- Closes one end of a welded sheet-steel control box; 200 a year.
- Shell: 1.5 mm steel, 395 mm long, 290 mm wide inside, with 1.5 mm radii in its corners. Along the top of each long wall a rim turns inward. The rims' top is at height 195.6 and their inner edges are 265 mm apart.
- The outer face finishes flush with the end of the shell; the corner seams are welded and ground.
- A sponge door seal, 5 mm wide, crosses this end with its outer edge 5 mm in from the outer face. It needs a flat seat level with the shell's rims.
- A mounting plate 362 mm long is lowered in between the two ends.
- Powder coated with the shell.

The seal must find one level seat all round, so the wall's top edge is bent inward into a rim of its own, at the same height as the shell's. I use the shell's 1.5 mm DC01, so that the seams join equal thicknesses.

The wall is 290 mm wide, and its corners are rounded 1.5 mm to follow the shell's bends. At each side a shoulder stops under the shell's rim, at height 194.1. Between the shoulders the new rim is 264 mm long, which leaves 0.5 mm to the shell's rim at each end for the weld.

A 1.5 mm slot beside each end of the bend runs 1.1 mm below the bend line, so the sheet does not tear there. Left open, each slot is a hole through the wall below the seal, 1.5 mm wide and 2.6 mm high, which lets dust and water past it. So I have the corner seams TIG welded with filler rod, which fills both slots through the full thickness of the sheet before the seams are ground. The rim is 14 mm deep: the seal lies well inside it, and 367 mm stays open between the two ends for the 362 mm plate.

CAD program (FreeCAD, mm):

```python
"""Box end. y = 0 is its outer face."""

import math

import FreeCAD as App
import Part
from FreeCAD import Vector

BOX_HEIGHT = 200
BOX_T = 1.5
GASKET_T = 4
GASKET_SQUEEZE = 1.1
SHELL_SIZE, SHELL_RIM, END_SHOULDER = (293, 395), 14, 191.5
SHELL_HEIGHT = BOX_HEIGHT - BOX_T - GASKET_T + GASKET_SQUEEZE


def mirrored(half):
    """The whole outline from its half on +x."""
    return [*half, *((-p[0], *p[1:]) for p in reversed(half))]


def outline(points, across):
    """An upright face through (x, y) or (x, y, corner radius), x along across and y up. Rounded corners are square."""
    corners = [across * p[0] + Vector(0, 0, p[1]) for p in points]
    bends = []
    for i, (p, corner) in enumerate(zip(points, corners)):
        radius = p[2] if len(p) == 3 else 0
        back = (corners[i - 1] - corner).normalize()
        ahead = (corners[(i + 1) % len(corners)] - corner).normalize()
        middle = corner + (back + ahead) * (radius * (1 - math.sqrt(0.5)))
        bends.append((radius, corner + back * radius, middle, corner + ahead * radius))
    edges = []
    for i, (radius, start, middle, end) in enumerate(bends):
        edges.append(Part.LineSegment(bends[i - 1][3], start).toShape())
        if radius:
            edges.append(Part.Arc(start, middle, end).toShape())
    return Part.Face(Part.Wire(edges))


END_HALF, END_FLANGE_HALF = SHELL_SIZE[0] / 2 - BOX_T, SHELL_SIZE[0] / 2 - SHELL_RIM - 0.5
END_WALL = [(END_HALF, BOX_T, BOX_T), (END_HALF, SHELL_HEIGHT - BOX_T, BOX_T), (END_FLANGE_HALF + BOX_T, SHELL_HEIGHT - BOX_T),
            (END_FLANGE_HALF + BOX_T, END_SHOULDER)]  # the corner welds fill the slots beside the bend

t, top = BOX_T, SHELL_HEIGHT
end = outline(mirrored(END_WALL), Vector(1, 0, 0)).extrude(Vector(0, t, 0))
rim = [(0, END_SHOULDER), (t, END_SHOULDER), (t, top - t, t), (SHELL_RIM, top - t), (SHELL_RIM, top), (0, top, 2 * t)]
flange = outline(rim, Vector(0, 1, 0)).translated(Vector(-END_FLANGE_HALF, 0, 0)).extrude(Vector(2 * END_FLANGE_HALF, 0, 0))

result = end.fuse(flange).removeSplitter()
Part.show(result)
```
